Neutral conductor for a busway section, full size at 400 A; 3,000 a year. It lies in a tight stack inside the housing but meets wider-spaced joint packs outside. Origin: centre of the housing; x across, y along, z up.

- In the stack, out to y ±250, its middle plane is at x 8.6. Film is pressed against it, so edges must be smooth.
- It leaves through a throat that reaches x 15 and ends at y ±251.5.
- The joint packs take a blade 60 high and 4 thick, centred on x 27, z 0, flat from y ±305 to ±350.
- An earthed side plate stands beside each end with its inner face at x 37.5. The 8 kV impulse rating asks for 8 mm of air.
- A contact blade for 160 A, 4 x 30 with a square foot, stands on the bar at y 64.5, foot at z 28.
- In a fault, neighbouring bars push with up to 14 kN per metre. Nothing supports the bar between housing and joint.
- Weight: 0.6 kg at most.

The bar must move 18.4 sideways in the short space between throat and joint. I bend it from 60 x 4 flat bar in 6101-T6, with round edges that will not cut the film, and tin it. In copper it would weigh about 1.5 kg.

The slanted part runs from y 257.5 to 292.5, with bends of 20 mm radius. The first bend starts at 252.6, just clear of the throat. The second ends at 297.4, so the contact length stays flat.

At the joint, 37.5 - 27 - 2 = 8.5 mm of air remains to the side plate. That is only 0.5 more than needed, so bends and plate must share that error.

The free length of 55 mm, taken as simply supported, sees 14 x 55²/8 = 5,300 N mm in a fault. On a section modulus of 155 mm³ that is 34 MPa, which this alloy bears easily.

At y 64.5 the round edge is milled 2 deep over 30 mm, so the contact blade can be butt welded through its full section.

The part in build123d (millimetres):

```python
"""Neutral bar. Here x counts from the bar's own middle plane in the stack, which lies at x 8.6 from the housing's centre."""

from build123d import *

OVERALL_L = 700
BAR_H = 60
BAR_T = 4
EARTH_T = 2
FILM = 0.4  # two full turns of 0.2 polyester, which start and end under the bar's lower edge: no lap adds to the stack's width
END_PITCH = 14  # pole pitch of the joint packs
KNEE_Y = 257.5
FAN_L = 35
BEND_R = 20
STACK_PITCH = BAR_T + 2 * FILM
STACK_W = 4 * STACK_PITCH + EARTH_T + 2 * FILM
STEP = {"PE": -2, "L3": -1, "L2": 0, "L1": 1, "N": 2}  # each pole's place, counted from the straight bar
THICK = {pole: EARTH_T if pole == "PE" else BAR_T for pole in STEP}
MIDDLE_X = STACK_W / 2 - 2.5 * STACK_PITCH
STACK_X = {pole: MIDDLE_X + step * STACK_PITCH + (BAR_T - THICK[pole]) / 2 for pole, step in STEP.items()}
FAN = {pole: MIDDLE_X + step * END_PITCH - STACK_X[pole] for pole, step in STEP.items()}
LIVE = ("L1", "L2", "L3", "N")
TAB_L = 30
TAB_PITCH = 43
TAB_SEAT = BAR_T / 2  # the bar's round edge is milled away here, for a square butt weld through the whole section
TAB_Y = {pole: (place - 1.5) * TAB_PITCH for place, pole in enumerate(LIVE)}
ON_FLOOR = (Align.CENTER, Align.CENTER, Align.MIN)


def bar_section(pole, skin=0):
    """Flat bar, grown by a skin."""
    with BuildSketch() as section:
        if pole in LIVE:
            SlotOverall(BAR_H + 2 * skin, BAR_T + 2 * skin, rotation=90)
        else:
            Rectangle(EARTH_T + 2 * skin, BAR_H + 2 * skin)
            if skin:
                fillet(section.vertices(), skin)
    return section.sketch


def fanned_strip(pole, length, skin=0):
    """A pole's section, grown by a skin, along its path: straight in the housing, set out to the joint's pitch at both ends."""
    half = length / 2
    fan = FAN[pole] if STEP[pole] and half > KNEE_Y else 0
    with BuildPart() as strip:
        with BuildSketch(Plane.XZ.offset(half)):
            with Locations((fan, 0)):
                add(bar_section(pole, skin))
        if fan:
            with BuildLine():
                FilletPolyline((fan, -half), (fan, -KNEE_Y - FAN_L), (0, -KNEE_Y), (0, KNEE_Y), (fan, KNEE_Y + FAN_L), (fan, half), radius=BEND_R)
            sweep()
        else:
            extrude(amount=-length)
    return strip.part


pole = "N"

with BuildPart() as bar:
    add(fanned_strip(pole, OVERALL_L))
    with Locations((0, TAB_Y[pole], BAR_H / 2 - TAB_SEAT)):  # the tab's seat
        Box(2 * BAR_T, TAB_L, BAR_T, align=ON_FLOOR, mode=Mode.SUBTRACT)

result = bar.part
```
